A sprung wire band round a jar's neck ends in two legs that stick out side by side. Design the part that ties these legs together so that the band cannot open.

Datum: the point midway between the legs at the tying station, 50 mm from the jar's axis.

- Legs: 2.3 mm round wire, centres 13.63 mm either side of the datum. Going outward they splay by 1.2 mm each over 9.5 mm, then turn inward as hinge pins.
- Jar rim: 2.5 mm inward of the datum.
- Lid hooks: 3.5 mm outward of it. The open lid's hooks come to rest against this part.
- Load: the legs push apart with up to 100 N. They can be pinched together for fitting.

It must draw the band slightly tight, and survive hot water and detergent. Volume is 200,000 a year.

A closed loop round both legs needs no fastener, and the legs' own splay keeps it from working outward. I make it an oblong link of 2.3 mm stainless spring wire (301), bent on a CNC wire former. It stands flat across the legs, so it takes only 2.3 mm of the room between rim and hooks.

Its ends are half turns of 1.85 mm inside radius, which leave 3.7 mm of height for the 2.3 mm legs. Inside it is 29.15 mm long, while the legs measure 29.55 mm over their outsides. It is thus 0.2 mm short at each end and draws the band tight.

The wire's ends meet in the middle of one long side with a 0.4 mm gap, too narrow for a leg to escape, so no weld is needed. The other side takes the whole pull, 3 mm off its line: 100 x 3 / 1.19 = 250 MPa in bending, easy for spring wire.

The part in OpenSCAD (millimetres):

```openscad
// Keeper.

$fn = 96;

WIRE = 2.3;  // diameter
CURL = 3;    // centre-line radius of the end turns
HINGE_X = -58.5;
HINGE_Y = 14.7;
HINGE_STEP_X = -49;
KEEPER_X = -50;     // tying station, from the jar's axis
KEEPER_Y = 13.5;    // each leg's offset at HINGE_STEP_X, where the splay begins
KEEPER_GAP = 0.4;
KEEPER_PULL = 0.2;  // it is so much short at each end, and draws the band tight on the neck

leg = KEEPER_Y + (HINGE_Y - KEEPER_Y) * (KEEPER_X - HINGE_STEP_X) / (HINGE_X - HINGE_STEP_X);
end = leg + WIRE - KEEPER_PULL - CURL;
eps = 0.01;

// Straight wire along Y, from y0 to y1.
module straight(x, y0, y1) {
    translate([x, y0, 0])
        rotate([-90, 0, 0])
            cylinder(d = WIRE, h = y1 - y0);
}

// Half turn of wire that closes the +Y end.
module end_turn() {
    translate([0, end, 0])
        rotate_extrude(angle = 180)
            translate([CURL, 0])
                circle(d = WIRE);
}

// An oblong link, flat in XY, with its joint in the middle of one long side.
module keeper() {
    straight(-CURL, -end - eps, end + eps);
    for (side = [0, 1])
        mirror([0, side, 0]) {
            straight(CURL, KEEPER_GAP / 2, end + eps);
            end_turn();
        }
}

keeper();
```
